- Inboard half of the left track unit of a 0.5 kg toy excavator; holds motor, gears and idler axle.
- Datum: chassis centre at ground level. u forward, h up, w outward, in mm.
- Sprocket shaft, 3 mm, at u −65.5, h 16.5, ending at w 21.5; its gear's 6.5 mm hub must be held central for pressing. Idler axle, 3 mm, fixed at u 65.5, h 16.5, ending at w 21; the idler wheel's inner face is at w 32.2.
- Gear pins, 2 mm: (−51.5, 16.5) and (−42.6, 11.8); gears start at w 23.2.
- Motor 25 long, 20.1 along w and 15.1 high, axis h 19.3, w 32.1, front at u −36.1, with a 6.1 boss.
- Outer frame meets it at w 29.5, with an end wall at u 48.5 to 49.8; screw faces at w 43, (1, 17) and (40, 17); 2.4 peg at (−24, 8.6).
- Chassis tub's side at w 20.4; its screws at u ±24, w 14 clamp a 2 mm gap above h 14, entered through notches 12.3 wide in that side.
- Motor plug, 5.9 × 4.5, passes inboard at (−5.8, 22).
- Belt's inner face runs 12.5 from the axles' line; pull 4.7 N. Sand.
- 100,000 a year.

One piece has to set every gear centre, so all pin seats, the motor's fork and the idler's boss stand on one floor. I mould it in ABS as an open tray, 24 mm high to clear the belt by 0.5 mm, with 1.3 mm walls and a 1.6 mm floor.

The gear pins sit in 2.0 mm blind holes. A 6.8 mm nest centres the sprocket gear's hub while its shaft is pressed in. The idler's boss is 6.4 mm across and takes the axle in a bore more than 11 mm long, 2.92 mm at its waist, so the belt's pull can't tilt it easily.

Two long wells carry the screw heads out to the frame's faces at w 43, so short screws do. Two tabs, 12 mm wide, reach into the tub's 2 mm gaps and are clamped by its own screws. The window is 4.6 × 6.6 mm, so the lead passes with its plug on. A cross wall near the idler keeps sand from the motor. The mould needs one slide, for the holes in the tabs.

The model, in CadQuery:

```python
"""Left track case. The origin is the brief's datum; x is u, y is h, and z points inboard, so z = -w."""

import math
import cadquery as cq


def polar(at, length, angle):
    return at[0] + length * math.cos(math.radians(angle)), at[1] + length * math.sin(math.radians(angle))


WALL = 1.6
DRAFT = 1.0
FINE_DRAFT = 0.6
ROOT_R = 0.6  # at thinner walls, ribs and bosses
CLEAR_D = 2.6
HEAD_ROOM = 5.2
WELL_D = 7.4
SEAT = 1.4
PIN_RUN = 3.2
PIN_GRIP = 2.95
LEAD_IN = 0.4
PEG_D = 2.4
MOTOR_L = 25
WORM_WHEEL, FIRST_PINION = (0.5, 20, 0), (0.5, 10, 0.3)
MIDDLE_WHEEL = (0.5, 30, -0.3)
MIDDLE_PINION = (0.5, 20, 0.3)
LARGE_WHEEL = (0.5, 36, -0.3)
WORM_R = 2.5
WORM_REACH = 6.5
WORM_OFFSET = WORM_R + WORM_WHEEL[0] * WORM_WHEEL[1] / 2
GEAR_PIN_D = 2
GEAR_PIN_SUNK = 0.9
PIN_PLAY = 0.12  # in the hole for the outer frame's peg, for the scatter of two mouldings
MOTOR_LEVEL = 10.1
LOW_LEVEL = 1.2
FINAL_HUB_D = 6.5


def centres(a, b):
    return a[0] * (a[1] + b[1]) / 2


BELT_R = 13.1
AXLE_Z = 16.5
WHEEL_PITCHES = 12
RUN_PITCHES = 19
BELT_PITCH = 2 * math.pi * BELT_R / WHEEL_PITCHES
BELT_RUN = RUN_PITCHES * BELT_PITCH
AXLE_STRETCH = 0.3
WHEELBASE = BELT_RUN + 2 * AXLE_STRETCH
SPROCKET, IDLER = (-WHEELBASE / 2, AXLE_Z), (WHEELBASE / 2, AXLE_Z)
CASE_X = 20.4
FLOOR_X = 22
SPLIT_X = 29.5
WHEEL_X = 32.2
FRAME_H, FRAME_WALL, FRAME_END = 24, 1.3, 49.8
TRACK_MIDDLE = polar(SPROCKET, centres(MIDDLE_PINION, LARGE_WHEEL), 0)
TRACK_WORM = polar(TRACK_MIDDLE, centres(FIRST_PINION, MIDDLE_WHEEL), -28)
FRAME_SCREWS, FRAME_SCREW_X, FRAME_PEG = [(1, 17), (40, 17)], 43, (-24, 8.6)
TRACK_WIRE, PLUG_WINDOW = (-5.8, 22), (4.6, 6.6)  # the motor's plug passes through
TUB_Z = 14
TAB_T = 2
TUB_SCREWS = [(14, -24), (14, 24)]


def disc(d, at, start, end, lean=DRAFT, turn=360):
    """A round boss or hole from one level to another, narrowing by its draft on the way."""
    far = d / 2 - abs(end - start) * math.tan(math.radians(lean))
    return (
        cq.Workplane("YZ", origin=(at[0], at[1], 0))
        .polyline([(0, start), (d / 2, start), (far, end), (0, end)])
        .close()
        .revolve(turn, (0, 0, 0), (0, 1, 0))
    )


def block(x0, y0, x1, y1, start, end):
    """A rib or tab from one level to another, narrowing by its fine draft on the way."""
    return (
        cq.Workplane("XY", origin=((x0 + x1) / 2, (y0 + y1) / 2, start))
        .rect(abs(x1 - x0), abs(y1 - y0))
        .extrude(end - start, taper=FINE_DRAFT)
    )


def oval(width, start, end):
    """A slot shape round both axles, narrowing by its fine draft on the way."""
    near = width / 2
    far = near - abs(end - start) * math.tan(math.radians(FINE_DRAFT))
    middle = (
        cq.Workplane("YZ", origin=(SPROCKET[0], AXLE_Z, 0))
        .polyline([(-near, start), (near, start), (far, end), (-far, end)])
        .close()
        .extrude(WHEELBASE)
    )
    nose = disc(width, SPROCKET, start, end, FINE_DRAFT, 180)
    return middle.union(nose).union(nose.mirror("YZ"))


# a shell that is open at its rim
room = oval(FRAME_H - 2 * FRAME_WALL, -SPLIT_X, -FLOOR_X).faces(">Z").edges().fillet(FRAME_WALL / 2)
case = oval(FRAME_H, -SPLIT_X, -CASE_X).cut(room)

# bosses on the floor that carry the gear pins
for place in (TRACK_WORM, TRACK_MIDDLE):
    case = case.union(disc(4.2, place, -FLOOR_X, -FLOOR_X - LOW_LEVEL + 0.1))
    case = case.cut(disc(GEAR_PIN_D, place, -FLOOR_X - LOW_LEVEL, -FLOOR_X + GEAR_PIN_SUNK, 0))

# ribs that take the motor's front boss between them
x, y = TRACK_WORM[0] + WORM_REACH, TRACK_WORM[1] + WORM_OFFSET
for near, far, height in ((3.1, 8.4, 7.5), (-3.1, -4.4, MOTOR_LEVEL), (3.1, 6, MOTOR_LEVEL)):
    case = case.union(block(x - 1.3, y + near, x - 0.05, y + far, -FLOOR_X, -FLOOR_X - height))
for low, high in ((y - 7, y - 3.1), (y + 3.1, y + 6.5)):  # behind the motor
    case = case.union(block(x + MOTOR_L + 0.05, low, x + MOTOR_L + 1.4, high, -FLOOR_X, -FLOOR_X - 12))

case = case.union(disc(6, FRAME_PEG, -FLOOR_X, -SPLIT_X, FINE_DRAFT))  # under the motor's flat
case = case.cut(disc(PEG_D + PIN_PLAY, FRAME_PEG, -SPLIT_X, -FLOOR_X, FINE_DRAFT))

# nest that centres the final gear for its shaft
nest = -FLOOR_X - LOW_LEVEL - 2
case = (
    case.union(disc(FINAL_HUB_D + 2.8, SPROCKET, -FLOOR_X, nest))
    .cut(disc(FINAL_HUB_D + 0.3, SPROCKET, nest, -FLOOR_X - LOW_LEVEL + 0.1))
    .cut(disc(FINAL_HUB_D + 0.3 + 2 * LEAD_IN, SPROCKET, nest, nest + LEAD_IN + 0.1, 45))
    .cut(disc(PIN_RUN, SPROCKET, -FLOOR_X - LOW_LEVEL, -FLOOR_X + 0.7, 0))
)

# the idler's pin hole is cored from both ends
waist = -(WHEEL_X + CASE_X) / 2
case = case.union(disc(6.4, IDLER, -FLOOR_X, -WHEEL_X + 0.2))
for mouth in (-WHEEL_X, -CASE_X):
    case = case.cut(disc(PIN_GRIP - 0.03, IDLER, waist, mouth, -FINE_DRAFT))

# keeps the sand out
plate = cq.Workplane("XY").box(FRAME_WALL + 4, 26, WALL, centered=(True, True, False))
plate = plate.translate((FRAME_END - FRAME_WALL / 2, AXLE_Z, -FLOOR_X))
screen = (
    block(FRAME_END - FRAME_WALL, 5.5, FRAME_END, 27.5, -FLOOR_X, -SPLIT_X)
    .union(plate)
    .edges(
        cq.selectors.BoxSelector(
            (FRAME_END - FRAME_WALL - 1, 4.5, -FLOOR_X - 0.1),
            (FRAME_END + 1, 28.5, -FLOOR_X + 0.1),
        )
    )
    .fillet(ROOT_R)
    .cut(plate)
)
case = case.union(screen)

# sunk seats for screw heads
for place in FRAME_SCREWS:
    case = (
        case.union(disc(WELL_D, place, -FRAME_SCREW_X, -CASE_X - 1, -FINE_DRAFT))
        .cut(disc(HEAD_ROOM, place, -FRAME_SCREW_X + SEAT, -CASE_X + 1, -FINE_DRAFT))
        .cut(disc(CLEAR_D, place, -FRAME_SCREW_X, -FRAME_SCREW_X + 2, 0))
    )

window = (
    cq.Workplane("XY", origin=(*TRACK_WIRE, -FLOOR_X))
    .rect(*PLUG_WINDOW)
    .extrude(FLOOR_X - CASE_X)
    .edges("|Z")
    .fillet(0.4)
)
case = case.cut(window)

for across, along in TUB_SCREWS:  # tabs under the tub's screws
    tab = block(along - 6, TUB_Z - 0.05, along + 6, TUB_Z + TAB_T + 0.05, -CASE_X, -across + 3.6)
    hole = cq.Workplane("XZ", origin=(along, TUB_Z + 3, -across)).circle(CLEAR_D / 2).extrude(4)
    case = case.union(tab).cut(hole)

result = case
```
